One link of a rope-driven arm is two equal plates held apart by posts. Design the plate; two a year. Millimetres from the root joint's axis, x towards the next joint, 133 away.

Root, inner face: a pulley with a 36 hub, M4 screws at (0, ±26) and a 5 mm pin at (16.7, 19.9). A fixed 6 mm stop pin at radius 32 sweeps 60° each side of −x. Two 4 mm rods end at (35.9, ±20.8).

Between: two posts, 8 across, M4, at (66.5, ±29.5). A cable clip takes an M4 at (84, 29.5). Rope ends, 6 × 10, are brought in from the side just ahead of the pulley.

Far joint: bearing 47 outside, which slides in; cap 74 across on the outer face, M3 at radius 32.5, at 0, 100 and 260°; 6 mm stop pin at (102, 0).

The ropes press each plate lengthwise with 5.9 kN. There is 8 mm between this plate's inner face and the next link's.

With 8 mm to the next link, a 6 mm plate leaves 2 mm of air. It is milled from 6061, both joint bores in one set-up so that they keep their distance, then tapped in a jig and anodised.

Both ends have a 40 mm radius, a little more than the caps, joined by straight sides. A window of 52 × 47 mm lets the rope ends in and leaves two rails 16.5 mm deep. At the posts' countersunk screws the rails keep 2 × 16.5 × 6 − 64 = 134 mm², so 5.9 kN gives 44 MPa, far below 6061-T6's yield of about 275.

The root's stop pin runs in an arc slot, 6.5 mm wide and open for 61° each side, so its ends are the hard stops. The hub's bore centres the pulley, and the pin takes its torque. The rods sit in blind holes 4 mm deep, which leaves a 2 mm floor.

The model, in build123d:

```python
"""Link plate 1."""

import math
from build123d import *

CLEAR = {3: 3.4, 4: 4.5, 5: 5.5, 6: 6.6, 8: 9, 16: 17.5}
SINK = 2.24  # countersink over screw diameter, ISO 10642
LEAD = 0.5  # lead-in chamfer
PIN_PRESS = 0.02
LINK_L = 133
PLATE_T = 6
END_R = {1: 40, 2: 40, 3: 38, 4: 36, 5: 33, 6: 30, 7: 28}  # the plates' ends at each joint
SIZE = {1: "Shoulder", 2: "Large", 3: "Medium", 4: "Medium", 5: "Small", 6: "Small", 7: "Small"}
SWING = {k: 60 if k == 1 else 55 for k in SIZE}
ROPE_R = {"Shoulder": 36, "Large": 35, "Medium": 30, "Small": 26}
CAP_R = {"Shoulder": 37, "Large": 37, "Medium": 33, "Small": 27}
PIN_R = {"Shoulder": 32, "Large": 31, "Medium": 27, "Small": 22}  # circle of the stop pin
PIN_D = {"Shoulder": 6, "Large": 6, "Medium": 6, "Small": 5}
PIN_PLAY = 0.5
WINDOW_L = 52
WINDOW_ROUND = 4
POST_INSET = 6
SHAFT_D = {"Shoulder": 25, "Large": 25, "Medium": 20, "Small": 17}  # the joints' shafts; the pulleys' hubs and screws go by them
PIVOT_D = {"Shoulder": 52, "Large": 47, "Medium": 42, "Small": 35}
PILOT_D = {25: 36, 20: 30, 17: 26}
PULLEY_SCREW_R = {25: 26, 20: 22, 17: 18.5}
PULLEY_DOWEL = 5
PULLEY_DOWEL_ANGLE = 50
PULLEY_RIM = 3
KEEPER_D, KEEPER_GAP, KEEPER_ANGLE, KEEPER_SEAT, KEEPER_PLAY = 4, 0.5, 30, 4, 0.1  # rods over the pulleys' rims keep a slack rope in its groove
CAP_EDGE = 4.5
CAP_SCREW_ANGLES = (0, 100, 260)
CLIP_X = 84
HAND_POSTS = (42, 78)


def post_offset(k):
    return (ROPE_R[SIZE[k]] + ROPE_R[SIZE[k + 1]]) / 2 - POST_INSET


def post_places(k):
    return [(x, 0) for x in HAND_POSTS] if k == 7 else [(LINK_L / 2, s * post_offset(k)) for s in (1, -1)]


def polar(r, angle, centre=(0, 0)):
    return (centre[0] + r * math.cos(math.radians(angle)), centre[1] + r * math.sin(math.radians(angle)))


def heading(a, ra, b, rb):
    """The direction of the tangent from circle a to circle b; a positive radius lies to the right of it."""
    return math.degrees(math.atan2(b[1] - a[1], b[0] - a[0]) + math.asin((rb - ra) / math.dist(a, b)))


def oblong(w, h, radius, centre=(0, 0)):
    with BuildSketch() as sketch:
        with Locations(centre):
            RectangleRounded(w, h, radius) if 2 * radius < min(w, h) else SlotOverall(w, h)
    return sketch.sketch


def tapered_bar(r0, r1, length):
    """Two round ends joined by tangents."""
    normal = heading((0, 0), r0, (length, 0), r1) + 90
    with BuildSketch() as sketch:
        with BuildLine():
            ThreePointArc(polar(r0, normal), (-r0, 0), polar(r0, -normal))
            Line(polar(r0, -normal), polar(r1, -normal, (length, 0)))
            ThreePointArc(polar(r1, -normal, (length, 0)), (length + r1, 0), polar(r1, normal, (length, 0)))
            Line(polar(r1, normal, (length, 0)), polar(r0, normal))
        make_face()
    return sketch.sketch


def arc_slot(centre, r, half_angle, width):
    """A slot about the centre's -x side."""
    with BuildSketch() as sketch:
        SlotArc(Edge.make_three_point_arc(*[polar(r, 180 + a, centre) for a in (-half_angle, 0, half_angle)]), width)
    return sketch.sketch


def holes(points, z, d, depth=None, sink=0, way=-1):
    """Holes from the face at z, downward or (way = 1) upward; sink is the diameter of a 90 degree countersink."""
    with Locations(*[Location((x, y, z), (0 if way < 0 else 180, 0, 0)) for x, y in points]):
        if sink:
            CounterSinkHole(d / 2, sink / 2, depth, 90)
        else:
            Hole(d / 2, depth)


def blind(places, d, depth):
    """Blind plain holes, each a point and the way that it goes in."""
    with Locations(*[Plane(at, z_dir=way).location for at, way in places]):
        Cylinder(d / 2, depth, align=UP, mode=Mode.SUBTRACT)


def on_face(points, z, way=-1):
    return [((x, y, z), (0, 0, way)) for x, y in points]


UP = (Align.CENTER, Align.CENTER, Align.MIN)


def cap_screws(k, centre=(0, 0)):
    return [polar(CAP_R[SIZE[k]] - CAP_EDGE, a, centre) for a in CAP_SCREW_ANGLES]


def cut_pivot(k, centre, t):
    """The outer half of joint k in a plate: the bearing's H7 bore, the stop pin's hole and the cap's tapped holes"""
    size = SIZE[k]
    holes([centre], t, PIVOT_D[size], sink=PIVOT_D[size] + 2 * LEAD)
    holes([polar(PIN_R[size], 180, centre)], t, PIN_D[size] - PIN_PRESS)
    holes(cap_screws(k, centre), t, 3)


def keeper_radius(rope_r):
    return rope_r + PULLEY_RIM + KEEPER_GAP + KEEPER_D / 2


def pulley_screws(size):
    return [(0, s * PULLEY_SCREW_R[SHAFT_D[size]]) for s in (1, -1)]


def pulley_dowel(size, way=1):
    """In the link plate, or (way = -1) in the pulley, which lies face to face with it."""
    return polar(PULLEY_SCREW_R[SHAFT_D[size]], way * PULLEY_DOWEL_ANGLE)


def stop_slot(k):
    """Circle, half angle and width."""
    return PIN_R[SIZE[k]], SWING[k] + 1, PIN_D[SIZE[k]] + PIN_PLAY


def keeper_places(k):
    return [polar(keeper_radius(ROPE_R[SIZE[k]]), s * KEEPER_ANGLE) for s in (1, -1)]


def cut_root(k):
    """The inner half of joint k in a link plate: the stop slot, and the holes for the driving pulley's hub, screws and dowel, the keepers and the posts"""
    size = SIZE[k]
    holes([(0, 0)], PLATE_T, PILOT_D[SHAFT_D[size]], sink=PILOT_D[SHAFT_D[size]] + 0.6)
    extrude(arc_slot((0, 0), *stop_slot(k)), PLATE_T, dir=(0, 0, 1), mode=Mode.SUBTRACT)
    holes(pulley_screws(size), PLATE_T, 4)
    holes([pulley_dowel(size)], PLATE_T, PULLEY_DOWEL - PIN_PRESS)
    blind(on_face(keeper_places(k), 0, 1), KEEPER_D + KEEPER_PLAY, KEEPER_SEAT)
    holes(post_places(k), PLATE_T, CLEAR[4], sink=4 * SINK)


def clip_screw(k):
    """For the cable clip, on the rail at +y; both plates have the hole, and one of them carries the clip"""
    return CLIP_X, post_offset(k)


def link_outline(k):
    return tapered_bar(END_R[k], END_R[k + 1], LINK_L)


def link_window(k):
    return oblong(WINDOW_L, 2 * (post_offset(k) - POST_INSET), WINDOW_ROUND, (LINK_L / 2, 0))


k = 1

with BuildPart() as part:
    extrude(link_outline(k), PLATE_T, dir=(0, 0, 1))
    extrude(link_window(k), PLATE_T, mode=Mode.SUBTRACT)
    cut_root(k)
    cut_pivot(k + 1, (LINK_L, 0), PLATE_T)
    holes([clip_screw(k)], PLATE_T, 4)

result = part.part
```
